- The part links a pull knob to the bypass plunger of a hydrostatic transaxle. Pulled, it frees a track for towing.
- Datum: the plunger's end face, with x to the rear along its axis.
- Plunger: 12 diameter, ending in an M6 stud 10 long.
- Knob: ball of 25, 22 long, with an M6 stud 10 long.
- Stroke 15; the detent is in the transaxle.
- The machine's rear wall has its outer face at x = 90 and its lower edge 24 above the axis. At rest the knob must stay inside that face; a hand reaches it from below.
- Pull by hand, at most 200 N.
- Mud and rain.
- 400 a year, two for each machine.

This is a plain extension between two M6 studs, so a sawn length of 10 mm round S235 is enough, drilled and tapped at both ends and zinc-plated against the wet.

The length follows from the wall. With 60 mm of rod and 22 mm of knob, the knob ends 82 mm behind the plunger, 8 mm inside the wall's face, where it is not knocked. Pulled by 15 mm, it stands 7 mm out, which shows that the bypass is open.

Each thread is 12 mm deep for a stud of 10 mm, so both neighbours seat on the rod's faces before the studs bottom. The two drillings leave about 27 mm of solid rod between them. Round the M6 thread the rod still has 50 mm² of steel: 200 N make 4 MPa.

CAD program (OpenSCAD, mm):

```openscad
// Release slider. z = 0 is the plunger's end face, and z runs to the rear: it is the brief's x.

$fn = 96;

RELEASE_L = 60;
PITCH = 1;  // M6
eps = 0.01;

function tap_drill(d) = d - PITCH;

// A tapped hole that enters at the origin and runs up z, with the tap drill's run-on and point below it.
module blind_thread(d, depth) {
    core = tap_drill(d) / 2;
    floor_z = depth + 3 * PITCH;
    rotate_extrude()
        polygon([
            [0, -eps],
            [d / 2, -eps],
            [d / 2, depth],
            [core, depth],
            [core, floor_z],
            [0, floor_z + core * tan(31)]
        ]);
}

difference() {
    cylinder(r = 5, h = RELEASE_L);
    blind_thread(6, 12);
    translate([0, 0, RELEASE_L])
        mirror([0, 0, 1])
            blind_thread(6, 12);
}
```
